- Gives lift at the rear of a pool cleaner, one piece each side: at least 0.3 litre displaced per piece. 60,000 a year.
- Datum (right side): midway between two hanging pins, at the level where the float's top sits. x outward, y forward, z up, mm.
- Pins at y ±18, reaching to z −28; 4.1 across at the datum, 3.5 at the tip.
- Upper room: walls at x −17.5 and +16.6, y ±46.
- Lower room, below a filter well: x −85 to +16.3, down to z −125. The well's underside falls 30° toward the front and is at z −89.5 where y = 30.
- A post up to 15.5 across stands in the lower room at x −50, y −22.
- A wheel's locking tab reaches into the lower room as far as x +12.2, at y +15, z −104.
- A gear 68 across turns in front, on an axis along x at y +71, z −113. Its teeth lie between x +6.7 and +14.7, and cut into the rooms' lower front corner.
- The left side is the mirror image, but a cable plug also lies in its lower room: x −85 to −36, y +19 to +35, up to z −121.
- Always flooded, with chlorine or salt. The float must stay on its pins when the machine is carried.

A straight block in the upper room, 32 × 86 × 91 mm, gives only about 0.23 litre. A foot 28 mm high below it reaches in under the well and brings the total to 0.34 litre, or 3.3 N of displaced water.

The foot is 60 mm wide, then narrows to a 24 mm tongue that passes the post with over 2 mm to spare. The outline is symmetrical about y = 0, so the same piece, turned half round, fits the left side and one mould serves both.

The foot ends 1.9 mm short of the wheel's tab, and the block's lower front edge clears the gear by 1.6 mm. A float hung 2.7 mm too low would rub on the gear, so it is pushed on until its foot all but touches the well.

Closed-cell foam is light and takes up no water. The mould parts at z −91, where the block meets the foot; both taper 1° away from there.

Two blind holes, 30 mm deep, taper from 3.7 to about 3.1 mm. They are some 0.4 mm tighter than the pins, so the foam grips without screws. Under water the lift pushes the float further on.

The part in build123d (millimetres):

```python
"""Rear float. Hangs under a fender, with a foot under the filter well; z = 0 at its top and x outward."""

import math
from build123d import *

DRAFT = 1
LEAST = 0.6
REAR_FLOAT = (135.3, -122, 213)
REAR_FLOAT_PINS = (-140, -104)
REAR_FLOAT_H, FLOAT_FOOT_H = 91, 28
FLOAT_FOOT = [(10.5, 30, 5), (-39, 30, 5), (-39, 12, 5), (-79, 12, 5)]  # half its plan from the float's pins; its tongue passes the chassis' rear post


def tan(degrees):
    return math.tan(math.radians(degrees))


def shifted(points, by):
    """A closed outline of corners (u, v) or (u, v, radius), grown all round."""
    way = math.copysign(1, sum(a[0] * b[1] - b[0] * a[1] for a, b in zip(points, [*points[1:], points[0]])))
    out = []
    for a, p, b in zip([points[-1], *points], points, [*points[1:], points[0]]):
        u, v = Vector(p[0] - a[0], p[1] - a[1]).normalized(), Vector(b[0] - p[0], b[1] - p[1]).normalized()
        step = Vector(u.Y + v.Y, -u.X - v.X) * (way * by / (1 + u.dot(v)))
        out.append((p[0] + step.X, p[1] + step.Y, *(r + by * way * math.copysign(1, u.cross(v).Z) for r in p[2:])))
    return out


def sketch(points, plane=Plane.XY):
    """A face from corners (u, v), or (u, v, radius) where one is rounded."""
    runs = []
    for a, p, b in zip([points[-1], *points], points, [*points[1:], points[0]]):
        at = Vector(*p[:2])
        u, v = (Vector(*a[:2]) - at).normalized(), (Vector(*b[:2]) - at).normalized()
        if len(p) > 2 and p[2] > 0:
            half = math.acos(u.dot(v)) / 2
            back = p[2] / math.tan(half)
            runs.append([at + u * back, at + (u + v).normalized() * (p[2] / math.sin(half) - p[2]), at + v * back])
        else:
            runs.append([at])
    edges = []
    for run, following in zip(runs, [*runs[1:], runs[0]]):
        edges += [Edge.make_three_point_arc(*run)] if len(run) > 1 else []
        edges += [Edge.make_line(run[-1], following[0])] if (run[-1] - following[0]).length > 1e-6 else []
    face = Face(Wire(edges))
    return plane * (face if face.normal_at().Z > 0 else -face)


def rectangle(w, h, r=0, at=(0, 0)):
    return [(at[0] + i * w / 2, at[1] + j * h / 2, *([r] if r else [])) for i, j in ((1, -1), (1, 1), (-1, 1), (-1, -1))]


def prism(points, start, end, draft=0, plane=Plane.XY):
    """The outline at start, drawn along the plane's normal to end; draft narrows it on the way, a negative one widens it."""
    if draft < 0:
        return prism(shifted(points, abs(end - start) * tan(-draft)), end, start, -draft, plane)
    face, way = sketch(points), Vector(0, 0, abs(end - start))
    solid = Solid.extrude_taper(face, way, draft) if draft else Solid.extrude(face, way)
    return plane * (Pos(0, 0, start) * (solid if solid.center().Z * (end - start) > 0 else solid.mirror(Plane.XY)))


def turned(points, plane=Plane.XY):
    """A section of corners (r, z) or (r, z, radius), revolved about the plane's normal."""
    return plane * Solid.revolve(sketch(points, Plane.XZ), 360, Axis.Z)


def pin(d, start, end, draft=LEAST, at=(0, 0), plane=Plane.XY):
    """A round boss or core, d across at start; draft narrows it toward end."""
    return plane * (Pos(*at) * turned([(0, start), (d / 2, start), (d / 2 - abs(end - start) * tan(draft), end), (0, end)]))


foot = [*FLOAT_FOOT, *((x, -y, r) for x, y, r in reversed(FLOAT_FOOT))]
with BuildPart() as block:
    add([prism(rectangle(32, 86, 7, (-1, 0)), -REAR_FLOAT_H, 0, DRAFT), prism(foot, -REAR_FLOAT_H, -REAR_FLOAT_H - FLOAT_FOOT_H, DRAFT)])
    fillet(block.edges().group_by(Axis.Z)[0], 3)
    add([pin(3.7, 1, -30, at=(0, y - REAR_FLOAT[1])) for y in REAR_FLOAT_PINS], mode=Mode.SUBTRACT)

result = block.part
```
